This shell carries the drive of a small model servo, between a cover at z 3.5 mm (outline 16 x 31) and a top shell at z 18 (15.75 x 30.75); z rises from the floor's centre, y runs toward the lead. On the centre line it holds a 13 mm motor (y -7.9, face z 15.2, 4 mm pilot, M1.6 screws at x ±4.5, pinion top z 17.05), fixed 1.47 mm gear pins at y -1 and -7.9, a 4 x 7 x 2 bearing by its bore (y 7.6, from z 19.1) and, coaxially, a position sensor (face z 12, 4 mm pilot, 2 mm shaft, 1.4 mm tapping screws at (5.44, 5.06) and (-5.44, 10.14)). An 11.7 mm gear turns about y -1 at z 16.2 to 17, an 11.4 mm one about y -7.9 at z 18.05 to 18.85, a board lies at z 4.2 to 5, and 1.6 mm screws pass at (±6.1, ±13.6). The lead's rubber grommet sits in the end wall, in a notch 5.4 mm wide that runs from z 1.5 in the cover to z 4.1 in this shell. Stall loads the bearing with 60 N and the pin at y -1 with 35 N at its foot; 30,000 are needed yearly.

Every gear centre depends on this piece, so all the axes sit in one moulding of PA6-GF30, with 0.9 mm walls and 0.5° of draft. A deck 1.3 mm thick takes the motor from below. The 11.7 mm gear lies in a well at z 16, which leaves 0.2 mm under it.

One pin shares the motor's axis. Its post therefore stands on a bridge 0.6 mm thick, with its underside at z 17.25, 0.2 mm over the pinion. The bridge is open toward the gear so that the teeth can meet. The well is 0.5 mm longer than wide, which lets the gear slide in under the post.

The pin seats are 0.015 mm tight, 1.7 and 2.05 mm deep. The bearing sits on a hollow spigot, 3.99 mm outside, and the sensor's shaft passes through it. With 60 N acting 3.6 mm above the deck, the spigot's foot, 4.9 mm across and cut a little by the well, sees some 20 to 25 MPa. Ribs stand 0.2 mm over the board.

CAD program (CadQuery, mm):

```python
"""Middle case."""

from math import cos, degrees, radians, sin, tan
import cadquery as cq


class Gear:
    def __init__(self, module, teeth, shift, thinning, tip_d, face, pressure_angle=20, root_fillet=0.35):
        self.module, self.teeth, self.shift, self.thinning = module, teeth, shift, thinning
        self.tip_d, self.face, self.pressure_angle, self.root_fillet = tip_d, face, pressure_angle, root_fillet


class Seat:
    def __init__(self, d, length):
        self.d, self.length = d, length


class Bearing:
    def __init__(self, bore, outside, width):
        self.bore, self.outside, self.width = bore, outside, width


CASE_W, CASE_L, CASE_R = 16, 31, 1.2  # at the lower seam, where the case is widest
WALL = 0.9
DRAFT = 0.5
CORNER_R = WALL / 2  # where the middle case's walls meet inside
LOWER_SEAM_Z = 3.5
UPPER_SEAM_Z = 18
TAPER = 2 * (UPPER_SEAM_Z - LOWER_SEAM_Z) * tan(radians(DRAFT))
TOP_W, TOP_L = CASE_W - TAPER, CASE_L - TAPER
ROOM_W, ROOM_L = CASE_W - 2 * WALL, CASE_L - 2 * WALL
LIP_T, LIP_H, LIP_PLAY = 0.7, 0.7, 0.05  # the lips that locate one shell in the next
GUIDE_H, GUIDE_YS = 2, (-11, 3)  # along both sides the lip stands higher, and leads the top case before the gear pins reach their bushes
LEAD_IN, CHAMFER, SINK = 0.3, 0.1, 0.2  # lead-ins of seats and of small parts; how far a feature is sunk into the wall it grows from
FIRST_WHEEL = Gear(0.3, 38, -0.47, 0.065, 11.7, 0.8, root_fillet=0.5)
FIRST_PINION = Gear(0.3, 9, 0.5, 0, 3.55, 2.2)
SECOND_WHEEL = Gear(0.3, 37, -0.5, 0.045, 11.4, 0.8)
SECOND_PINION = Gear(0.3, 11, 0.4, 0.025, 4.1, 4)
THIRD_WHEEL = Gear(0.3, 35, -0.4, 0.015, 10.85, 1.4)  # tempered steel: its flanks see 1130 MPa at stall, 660 at the rated torque
THIRD_PINION = Gear(0.5, 10, 0.1, 0.26, 5.8, 4.95, 25)
OUTPUT_WHEEL = Gear(0.5, 25, -0.05, -0.035, 13.1, 4.7, 25)
OUTPUT_Y, OUTPUT_CENTRES = 7.6, 8.6
MIDDLE_Y = OUTPUT_Y - OUTPUT_CENTRES
MOTOR_Y = MIDDLE_Y - THIRD_WHEEL.module * (THIRD_WHEEL.teeth + SECOND_PINION.teeth) / 2
GEAR_BORE = 1.5
MIDDLE_PIN_L = 11.4
SECOND_PIN_L = 8.8
FIRST_RECESS_H = 0.7
SECOND_SEAT = Seat(3.5, 1.6)
SECOND_HUB_H = 3.4
BUSH_L = 1.1
PIN_PRESS = 0.015  # of the gear pins in the deck, whose seats come off ground core pins; the top case shuts the pins in
RUN_PLAY = 0.03  # the least, of the ground pins in the broached bores of the pinions, greased
PIN_D = GEAR_BORE - RUN_PLAY
SLIP = 0.01  # the bearings' inner rings are a push fit, so that the gears come out by hand
DECK_Z, DECK_T = 16.5, 1.3
WELL_Z, WELL_D, FIRST_SLIDE = 16, 12.1, 0.5  # the first wheel lies in a well of the deck, long enough to let it slide under the bridge
END_PLAY = 0.15  # of each idle gear along its pin
UNDER, OVER = 0.2, END_PLAY + 0.1  # room under a wheel, and over it, where it may float up
FIRST_WHEEL_Z = WELL_Z + UNDER
FIRST_Z = FIRST_WHEEL_Z + FIRST_RECESS_H
THIRD_Z = FIRST_Z + FIRST_PINION.face
THIRD_WHEEL_Z = THIRD_Z + THIRD_PINION.face
BRIDGE_Z = FIRST_WHEEL_Z + FIRST_WHEEL.face + OVER  # the bridge carries the second pin over the motor pinion
BRIDGE_T, BRIDGE_D, BRIDGE_CUT, POST_D, PIN_FOOT_H = 0.6, 5.6, 0.7, 2.9, 1.2
SECOND_Z = BRIDGE_Z + BRIDGE_T + UNDER
POST_Z = SECOND_Z + SECOND_HUB_H - SECOND_SEAT.length
BUSH_Z = THIRD_WHEEL_Z + THIRD_WHEEL.face + END_PLAY
PIN_TOP_Z = BUSH_Z + BUSH_L - CHAMFER
OUTPUT_Z = THIRD_WHEEL_Z - OVER - OUTPUT_WHEEL.face
LOWER_BEARING = Bearing(4, 7, 2)
SPIGOT_FOOT_D, SPIGOT_BORE = 4.8, 2.25
MOTOR_D = 13
MOTOR_PILOT_D = 4
MOTOR_SCREW_X = 4.5
MOTOR_Z = DECK_Z - DECK_T
MOTOR_SPOT_D = 3.3  # the flat under each motor screw's head
MOTOR_PLAY, PILOT_PLAY, PARTITION_Z, BAY_Y = 0.2, 0.02, 8, -3.5  # the pilot centres the motor, the pocket steadies it
POT_Z = 12
POT_PILOT_D = 4
POT_EAR_R = 6
POT_EAR_ANGLE = -25
POT_EAR_T = 0.6
POT_BOSS_D = 2.8
POT_SCREW_L = 4
POT_PILOT_HOLE = 1.1
SCREW_X = 6.1
SCREW_Y = 13.6
SCREW_HOLE = 1.8
COLUMN_R = 1.75
SCREW_BOSS_R = 1.6
TIP_ROOM = 0.55
BOARD_T = 0.8
BOARD_FLOAT = 0.2
BOARD_Z = LOWER_SEAM_Z + LIP_H
RIB_T, RIB_OUT, RIB_YS = 0.8, 0.8, (0.4, OUTPUT_Y)
NECK_W, NECK_H, SILL = 5.4, 2.6, 0.6  # the grommet's notch lies across the lower seam, over a sill
LEAD_Z = WALL + SILL + NECK_H / 2
CORNERS = [(sx * SCREW_X, sy * SCREW_Y) for sx in (-1, 1) for sy in (-1, 1)]
POT_EARS = [(s * POT_EAR_R * cos(radians(POT_EAR_ANGLE)), s * POT_EAR_R * sin(radians(POT_EAR_ANGLE))) for s in (1, -1)]
MOTOR_SCREWS = [(side * MOTOR_SCREW_X, MOTOR_Y) for side in (-1, 1)]


def level(z):
    return cq.Workplane("XY", origin=(0, 0, z))


def half_section(*points):
    """A closed profile of (radius, height) points, to be revolved about z."""
    return cq.Workplane("XZ").polyline(points).close()


def corner_blocks(z, height, radius, angle=0):
    """Four blocks that fill the case's corners, each rounded about its screw."""
    reach = 3 * radius
    square = cq.Sketch().rect(reach, reach).vertices().fillet(radius)
    block = cq.Workplane("XY").placeSketch(square).extrude(height, taper=angle).val()
    centres = [(x + (reach / 2 - radius) * x / SCREW_X, y + (reach / 2 - radius) * y / SCREW_Y) for x, y in CORNERS]
    return level(z).pushPoints(centres).eachpoint(lambda loc: block.moved(loc))


def room_outline(z, width, length, column_r):
    """The inside of a shell: a rectangle less the four screw columns."""
    room = level(z).rect(width, length).extrude(1).cut(corner_blocks(z, 1, column_r))
    return room.faces("<Z").wires().val()


def drafted_room(z, height, width, length, column_r, angle=DRAFT):
    """That outline as a solid, narrowing upward."""
    room = level(z).rect(width, length).extrude(height, taper=angle)
    return room.cut(corner_blocks(z, height, column_r, -angle))


def drafted_block(x, y, z, width, length, height):
    """A sharp-cornered block, widening upward."""
    growth = 2 * height * tan(radians(DRAFT))
    return (
        cq.Workplane("XY", origin=(x, y, z))
        .rect(width, length)
        .workplane(offset=height)
        .rect(width + growth, length + growth)
        .loft(ruled=True)
    )


def is_corner(solid, edge):
    """Whether the two faces at this edge meet at an angle."""
    middle = edge.positionAt(0.5)
    normals = [face.normalAt(middle) for face in solid.Faces() if any(edge.isSame(e) for e in face.Edges())]
    return degrees(normals[0].getAngle(normals[-1])) > 10


def pinion_pocket():
    """Takes the motor's pilot, and its pinion under the bridge."""
    return level(MOTOR_Z).moveTo(0, MOTOR_Y).circle((MOTOR_PILOT_D + PILOT_PLAY) / 2).extrude(BRIDGE_Z - MOTOR_Z)


def grommet_notch():
    return cq.Workplane("XY", origin=(0, CASE_L / 2, LEAD_Z)).box(NECK_W, 2 * WALL + SINK, NECK_H)


lean = tan(radians(DRAFT))
lip_w, lip_l = TOP_W - 2 * (WALL + LIP_PLAY), TOP_L - 2 * (WALL + LIP_PLAY)
pocket_r, rib_z = (MOTOR_D + MOTOR_PLAY) / 2, BOARD_Z + BOARD_T + BOARD_FLOAT
spigot_r, spigot_top = (LOWER_BEARING.bore - SLIP) / 2, OUTPUT_Z + LOWER_BEARING.width
shaft_r, pilot_r, pin_r = SPIGOT_BORE / 2, (POT_PILOT_D + PILOT_PLAY) / 2, (PIN_D - PIN_PRESS) / 2

outline = cq.Sketch().rect(CASE_W, CASE_L).vertices().fillet(CASE_R)
case = level(LOWER_SEAM_Z).placeSketch(outline).extrude(UPPER_SEAM_Z - LOWER_SEAM_Z, taper=DRAFT)

# Lip for the top case, rising to a guide with a lead-in on each side
lip_top, guide_top = UPPER_SEAM_Z + LIP_H, UPPER_SEAM_Z + GUIDE_H
lip = drafted_room(UPPER_SEAM_Z, GUIDE_H, lip_w, lip_l, SCREW_BOSS_R + LIP_PLAY, 1)
for y, side in zip(GUIDE_YS, (-1, 1)):
    lip = lip.cut(level(lip_top).moveTo(0, y + side * CASE_L / 2).rect(CASE_W, CASE_L).extrude(GUIDE_H))
for side in (-1, 1):
    lip = lip.cut(
        cq.Workplane("XZ")
        .polyline([
            (side * (lip_w / 2 - LIP_T / 2), guide_top),
            (side * lip_w / 2, guide_top - 2 * LEAD_IN),
            (side * lip_w / 2, guide_top),
        ])
        .close()
        .extrude(CASE_L, both=True)
    )
case = case.union(lip)

# Sunken gear deck inside the lip; its rounded corners give way to the motor screws' heads, and the lip to the second wheel
deck_outline = room_outline(DECK_Z, lip_w - 2 * LIP_T, lip_l - 2 * LIP_T, SCREW_BOSS_R + LIP_T)
deck_outline = deck_outline.offset2D(-CORNER_R)[0].offset2D(CORNER_R)[0]
deck = (
    cq.Workplane("XY")
    .add(deck_outline)
    .toPending()
    .extrude(guide_top - DECK_Z)
    .faces("<Z")
    .edges()
    .fillet(CORNER_R)
)
deck = deck.union(level(DECK_Z).pushPoints(MOTOR_SCREWS).circle(MOTOR_SPOT_D / 2).extrude(CORNER_R))
deck = deck.union(
    level(SECOND_Z - UNDER).moveTo(0, MOTOR_Y).circle(SECOND_WHEEL.tip_d / 2 + OVER).extrude(guide_top - SECOND_Z + UNDER)
)
case = case.cut(deck)

# Bay for board and potentiometer
bay = drafted_room(LOWER_SEAM_Z, MOTOR_Z - LOWER_SEAM_Z, ROOM_W, ROOM_L, COLUMN_R)
bay_side = cq.Plane(origin=(0, BAY_Y, LOWER_SEAM_Z), xDir=(1, 0, 0), normal=(0, 1, -lean))
bay = bay.intersect(cq.Workplane(bay_side).rect(3 * CASE_L, 3 * CASE_L).extrude(2 * CASE_L))
# Partition round the motor
partition_h = MOTOR_Z - PARTITION_Z
bay = bay.cut(
    cq.Workplane(obj=cq.Solid.makeCone(
        pocket_r + WALL, pocket_r + WALL + lean * partition_h, partition_h, cq.Vector(0, MOTOR_Y, PARTITION_Z)
    ))
)
# Rounded corners: up the walls, and all round under the deck
bay_solid = bay.val()
bay_corners = [edge for edge in bay.edges().vals() if edge.Center().z > PARTITION_Z + CHAMFER and is_corner(bay_solid, edge)]
bay = bay.newObject(bay_corners).fillet(CORNER_R)
# Foot for the middle pin
bay = bay.cut(level(MOTOR_Z).moveTo(0, MIDDLE_Y).circle(POST_D / 2).extrude(-PIN_FOOT_H))
# Ribs that stand over the board
for side in (-1, 1):
    for y in RIB_YS:
        bay = bay.cut(drafted_block(side * ROOM_W / 2, y, rib_z, 2 * RIB_OUT, RIB_T, MOTOR_Z - rib_z))
# Collar and screw bosses for the potentiometer, the bosses tied to the walls
bay = bay.cut(level(POT_Z).moveTo(0, OUTPUT_Y).circle(pilot_r + WALL).extrude(MOTOR_Z - POT_Z, taper=-DRAFT))
for x, y in POT_EARS:
    bay = bay.cut(
        level(POT_Z)
        .moveTo(1.3 * x, OUTPUT_Y + y)
        .slot2D(0.6 * abs(x) + POT_BOSS_D, POT_BOSS_D)
        .extrude(MOTOR_Z - POT_Z, taper=-DRAFT)
    )
# A web joins the rear boss to the screw column beside it
rear_x, rear_y = POT_EARS[1]
bay = bay.cut(
    drafted_block(
        rear_x - POT_BOSS_D / 4, OUTPUT_Y + rear_y + POT_BOSS_D / 2, POT_Z, POT_BOSS_D, POT_BOSS_D, MOTOR_Z - POT_Z
    )
)
case = case.cut(bay)

# Motor pocket, rounded within the motor's chamfer, except under the middle pin, where the mould's halves meet
pocket_h = MOTOR_Z - LOWER_SEAM_Z
cone = cq.Workplane(obj=cq.Solid.makeCone(pocket_r + lean * pocket_h, pocket_r, pocket_h, cq.Vector(0, MOTOR_Y, LOWER_SEAM_Z)))
under_pin = level(MOTOR_Z).moveTo(0, MIDDLE_Y).rect(POST_D, POST_D).extrude(-PIN_FOOT_H).intersect(cone)
pocket = cone.edges(">Z").fillet(LEAD_IN + MOTOR_PLAY / 2).union(under_pin)
case = case.cut(pocket)

# Foot of the lower bearing's spigot, and the first wheel's well, which cuts a little into it
foot_r, foot_h = SPIGOT_FOOT_D / 2 + 0.03, OUTPUT_Z - DECK_Z
case = case.union(
    cq.Workplane(obj=cq.Solid.makeCone(foot_r, foot_r - lean * foot_h, foot_h, cq.Vector(0, OUTPUT_Y, DECK_Z)))
)
case = case.edges(cq.selectors.NearestToPointSelector((0, OUTPUT_Y, DECK_Z))).fillet(UNDER)
case = case.cut(
    level(WELL_Z)
    .moveTo(0, MIDDLE_Y + FIRST_SLIDE / 2)
    .slot2D(FIRST_SLIDE + WELL_D, WELL_D, 90)
    .extrude(OUTPUT_Z - WELL_Z)
)

# Bridge over the motor pinion, open toward the first wheel, with the second pin's post
bridge = level(DECK_Z).moveTo(0, MOTOR_Y).circle(BRIDGE_D / 2).extrude(BRIDGE_Z + BRIDGE_T - DECK_Z)
bridge = bridge.cut(
    cq.Workplane("XY", origin=(0, MOTOR_Y + BRIDGE_CUT, DECK_Z)).box(2 * BRIDGE_D, BRIDGE_D, BRIDGE_D, centered=(True, False, True))
)
case = case.union(bridge).cut(pinion_pocket())
case = case.union(level(BRIDGE_Z).moveTo(0, MOTOR_Y).circle(POST_D / 2).extrude(POST_Z - BRIDGE_Z))
case = case.union(level(WELL_Z).moveTo(0, MIDDLE_Y).circle(POST_D / 2).extrude(FIRST_Z - WELL_Z))

# Seats into which the gear pins are pressed home
for y, length, mouth in ((MIDDLE_Y, MIDDLE_PIN_L, FIRST_Z), (MOTOR_Y, SECOND_PIN_L, POST_Z)):
    case = case.cut(level(mouth).moveTo(0, y).circle(pin_r).extrude(-(mouth - PIN_TOP_Z + length)))
    case = case.cut(
        cq.Workplane(obj=cq.Solid.makeCone(pin_r, pin_r + CHAMFER, CHAMFER, cq.Vector(0, y, mouth - CHAMFER)))
    )

# Hollow spigot for the lower bearing, in line with the potentiometer's seat
spigot = half_section((0, OUTPUT_Z), (spigot_r, OUTPUT_Z), (spigot_r, spigot_top - LEAD_IN), (spigot_r - 0.2, spigot_top), (0, spigot_top))
case = case.union(spigot.revolve(360, (0, 0), (0, 1)).translate((0, OUTPUT_Y, 0)))
bore = half_section((0, POT_Z), (pilot_r + 0.2, POT_Z), (pilot_r + 0.03, POT_Z + LEAD_IN), (pilot_r, MOTOR_Z), (shaft_r + 0.06, MOTOR_Z), (shaft_r, spigot_top), (0, spigot_top))
case = case.cut(bore.revolve(360, (0, 0), (0, 1)).translate((0, OUTPUT_Y, 0)))

# Screw holes
case = case.cut(
    level(POT_Z)
    .pushPoints([(x, OUTPUT_Y + y) for x, y in POT_EARS])
    .circle(POT_PILOT_HOLE / 2)
    .extrude(POT_SCREW_L - POT_EAR_T + TIP_ROOM)
)
case = case.cut(level(MOTOR_Z).pushPoints(MOTOR_SCREWS).circle(SCREW_HOLE / 2).extrude(DECK_T))
for x, y in CORNERS:
    case = case.cut(
        cq.Workplane(obj=cq.Solid.makeCone(
            SCREW_HOLE / 2 + 0.08, SCREW_HOLE / 2 - 0.05, UPPER_SEAM_Z - LOWER_SEAM_Z, cq.Vector(x, y, LOWER_SEAM_Z)
        ))
    )
case = case.cut(grommet_notch())

result = case
```
